- Floor of a slide-out aircraft battery; it carries the charger board and closes the case. It must open again for repair.
- Datum: aircraft centreline, tail +y, z up from the feet; mm.
- Below: the deck it slides on, z = 34.
- Case above: rests at z = 35.05, runs from y = -14 to 45, inner side faces x = ±9.5. Four side windows at y = -5 and 39, 4.6 long, lower edges at z = 39.45.
- Charger board: 16 x 56.2 x 0.8, centre y = 15.5, underside z = 36.05, 1.6 holes at (6, 8.9) and (-6, 21.1).
- On the board, foam pads 14 x 12 at y = 1 and 29 carry a 19 g cell and push lid and case apart.
- Pillars on the deck leave only x = ±10.65 ahead of y = 0.3; the aircraft's flanks leave ±16.8 at the tail.
- Volume: 200,000 a year.

The lid slides on a deck, so its underside must be flat and free of screw heads. I use a 1 mm ABS plate with snap clips.

Four clips, 0.95 mm thick, catch in the case's windows with about 0.4 mm of overlap. They have 0.15 mm of play, which the foam takes up. Pushed in through the windows, they let go. Openings in the plate under the barbs let the mould form them without slides.

Between the clips a tongue 3.5 mm high runs along each side. It locates the lid in the case and stiffens the plate against the foam.

The board rests 1 mm above the plate on four ribs, placed under the foam pads where the cell presses. Two 1.68 mm pegs grip its 1.6 mm holes.

The plate is 21 mm wide at the nose, to pass the pillars, and widens behind y = 0.9 to 32.8 mm at the tail.

The model, in FreeCAD:

```python
"""Battery lid."""

import math
import FreeCAD as App
import Part
from FreeCAD import Vector

WALL = 1.0  # shells and covers
RIB_DRAFT = 0.6
SIDES = (1, -1)
DECK_Z = 34
TAIL_Y = 45
LID_CLIP_T = 0.95
CLIP_W = 4
CLIP_BARB = 0.45
CLIP_NOSE = 1.4
CLIP_WINDOW = 1.4
CLIP_WINDOW_W = 5
CASE_HALF = 10.5
CASE_NOSE = -14
LID_Z = DECK_Z + 0.05
CASE_Z = LID_Z + WALL
LID_HALF = 16.4
LID_STEP = 0.9
LID_WAIST = 14
LID_TONGUE_H = 3.5
LID_CLIPS, LID_CLIP_Z = (-5, 39), 39.6
SPRING_X = 14.55
CELL_Y = 15.5
CELL_PAD, CELL_PADS = (14, 12, 6), (1, 29)  # the cell lies on two pads and squeezes them by 31 %
CHARGER, CHARGER_Z, CHARGER_PEGS, CHARGER_PEG_D = (16, 56.2, 0.8), CASE_Z + 1, [(6, -6.6), (-6, 5.6)], 1.68  # the board brings its USB-C socket out to the tail's face, where a plug seats fully


def block(x0, x1, y0, y1, z0, z1, draft=0):
    """A block with these sides at z0; with draft it narrows on its way up to z1, with negative draft it widens."""
    (x0, x1), (y0, y1) = sorted((x0, x1)), sorted((y0, y1))
    lean = (z1 - z0) * math.tan(math.radians(draft))
    # a wedge tapers along its y, so it is made lying down and then stood up
    wedge = Part.makeWedge(x0, z0, -y1, -y1 + lean, x0 + lean, x1, z1, -y0, -y0 - lean, x1 - lean)
    return wedge.rotated(Vector(0, 0, 0), Vector(1, 0, 0), 90)


def peg(diameter, length, lead=0.3):
    """A pin that stands on z = 0, with a lead-in."""
    pin = Part.makeCylinder(diameter / 2, length)
    return pin.makeChamfer(lead, [e for e in pin.Edges if e.BoundBox.ZMin > length / 2])


def clip(catch, thickness, wedge=0):
    """A snap arm that stands on z = 0 behind x = 0; at that height its barb looks to +x, and the barb's root lies lower by wedge."""
    points = [(-thickness - 0.1, 0), (-0.05, 0), (0, catch - wedge), (CLIP_BARB, catch), (CLIP_BARB, catch + 0.4), (-0.3, catch + CLIP_NOSE), (-thickness, catch + CLIP_NOSE)]
    profile = Part.makePolygon([Vector(x, -CLIP_W, z) for x, z in points + points[:1]])
    arm = Part.Face(profile).extrude(Vector(0, 2 * CLIP_W, 0))
    return arm.common(block(-2, 2, -CLIP_W / 2, CLIP_W / 2, 0, catch + CLIP_NOSE, RIB_DRAFT))


def clip_window(thickness):
    """The opening in the plate under a clip's barb, through which the mould reaches it."""
    return block(-0.05, CLIP_WINDOW, -CLIP_WINDOW_W / 2, CLIP_WINDOW_W / 2, -thickness, 0)


LID_CLIP_PLACES = [App.Placement(Vector(s * (CASE_HALF - WALL - 0.1), y, CASE_Z), App.Rotation(Vector(0, 0, 1), 90 - 90 * s)) for y in LID_CLIPS for s in SIDES]

wide = SPRING_X + 0.3
half = [(CASE_HALF, CASE_NOSE), (CASE_HALF, LID_STEP), (wide, LID_STEP), (wide, LID_WAIST - 4), (LID_HALF, LID_WAIST), (LID_HALF, TAIL_Y)]
outline = half + [(-x, y) for x, y in reversed(half)]
plate = Part.Face(Part.makePolygon([Vector(x, y, LID_Z) for x, y in outline + outline[:1]])).extrude(Vector(0, 0, WALL))
plate = plate.makeFillet(1.6, [e for e in plate.Edges if e.BoundBox.ZLength > WALL / 2])

parts = [clip(LID_CLIP_Z - CASE_Z, LID_CLIP_T).transformed(place.toMatrix()) for place in LID_CLIP_PLACES]
windows = [clip_window(WALL).transformed(place.toMatrix()) for place in LID_CLIP_PLACES]

for s in SIDES:  # tongues locate it in the case and stiffen it between the clips
    parts.append(block(s * (CASE_HALF - WALL - 1.1), s * (CASE_HALF - WALL - 0.1), LID_CLIPS[0] + CLIP_W / 2 + 1.2, LID_CLIPS[1] - CLIP_W / 2 - 1.2, CASE_Z, CASE_Z + LID_TONGUE_H, RIB_DRAFT))

for y in CELL_PADS:  # ribs carry the board under the cell's pads
    for s in SIDES:
        corner = Vector(-CELL_PAD[0] / 2, y + s * CELL_PAD[1] / 3 - WALL / 2, CASE_Z)
        parts.append(Part.makeBox(CELL_PAD[0], WALL, CHARGER_Z - CASE_Z, corner))

for x, y in CHARGER_PEGS:
    parts.append(Part.makeCylinder(1.4, CHARGER_Z - CASE_Z, Vector(x, CELL_Y + y, CASE_Z)))
    parts.append(peg(CHARGER_PEG_D, CHARGER[2] + 0.6).translated(Vector(x, CELL_Y + y, CHARGER_Z)))

lid = plate.multiFuse(parts).cut(windows).removeSplitter()

result = lid
Part.show(result)
```
